Design the piston of a single-acting air cylinder that drives a steel cone. The datum is the piston's rear face, which rests on the cylinder's cap.

- Cylinder: 16 mm bore, 36.9 mm from cap to end step. The first 2.6 mm from the cap are wider, for a thread relief and a lead-in. The stroke is 17.2 mm, so the piston can be at most 19.7 mm long.
- Bought seal: U-cup 16 x 10 x 2.55, facing the rear. Bought guides: two split PTFE bands, 4 mm wide and 1.5 mm thick, which let air past.
- The cone's shoulder sits on the front face. Its stem is 9.04 mm across for 7 mm, then 6.97 mm down to 16.5 mm.
- Load: 8 bar from the rear. A knock can push the cone sideways with 244 N, 21 mm ahead of the front face.
- The return force is only about 7 N, so friction must be low.
- Up to 60 °C, greased.
- Yearly need: 1,000.

With 7 N to send it home, the piston itself must never rub. It is 15.6 mm across, 0.2 mm clear all round. The band grooves are 12.9 mm across, so the bands measure 15.9 mm and have 0.1 mm of play.

I turn it from acetal rod, which is light and needs no coating. All grooves and the socket come from one chucking, so the cone runs true to the bands.

At 19 mm long it has room for a band near each end, 12.4 mm from centre to centre, which resists cocking. At rest the rear band still has about 2.7 mm of its width in the 16 mm bore. The seal sits between them in a groove 10 mm across and 3 mm wide.

The socket is 9 mm across and 7.5 mm deep, then 7 mm across down to 17 mm. Using the stem's full length holds the pressure on the acetal to about 20 MPa in a knock; the first 7 mm alone would see about 85 MPa. The hole ends blind, 2 mm from the rear face, so no air leaks along the stem.

CAD program (OpenSCAD, mm):

```openscad
// Piston.

$fn = 96;

BORE_D = 16;
PISTON_D = 15.6;  // only its two guide bands and its seal touch the bore
PISTON_L = 19;
PISTON_CHAMFER = 0.3;
BAND_GROOVE_D = 12.9;  // the bands have 0.1 of play, and still run free at 60 C
BAND_GROOVE_W = 4.2;
BAND_LIP = 1.2;
SEAL_BORE = 10;
SEAL_GROOVE_AT = 6.6;
SEAL_GROOVE_W = 3;
SOCKET_D = 9;
SOCKET_DEPTH = 7.5;
SOCKET_CHAMFER = 0.6;
GUIDE_D = 7;
GUIDE_DEPTH = 17;  // blind, so no air passes the cone's stem
BAND_GROOVES_AT = [BAND_LIP, PISTON_L - BAND_LIP - BAND_GROOVE_W];
eps = 0.01;

module body() {
    hull() {
        cylinder(h = PISTON_L, d = PISTON_D - 2 * PISTON_CHAMFER);
        translate([0, 0, PISTON_CHAMFER])
            cylinder(h = PISTON_L - 2 * PISTON_CHAMFER, d = PISTON_D);
    }
}

module groove(at, width, floor_d) {
    translate([0, 0, at])
        linear_extrude(width)
            difference() {
                circle(d = BORE_D);
                circle(d = floor_d);
            }
}

module socket() {
    translate([0, 0, PISTON_L - SOCKET_DEPTH])
        cylinder(h = SOCKET_DEPTH + eps, d = SOCKET_D);
    translate([0, 0, PISTON_L - SOCKET_CHAMFER])
        cylinder(h = SOCKET_CHAMFER + eps,
                 r1 = SOCKET_D / 2,
                 r2 = SOCKET_D / 2 + SOCKET_CHAMFER + eps);
}

module guide() {
    translate([0, 0, PISTON_L - GUIDE_DEPTH])
        cylinder(h = GUIDE_DEPTH + eps, d = GUIDE_D);
}

difference() {
    body();
    groove(SEAL_GROOVE_AT, SEAL_GROOVE_W, SEAL_BORE);
    for (z = BAND_GROOVES_AT)
        groove(z, BAND_GROOVE_W, BAND_GROOVE_D);
    socket();
    guide();
}
```
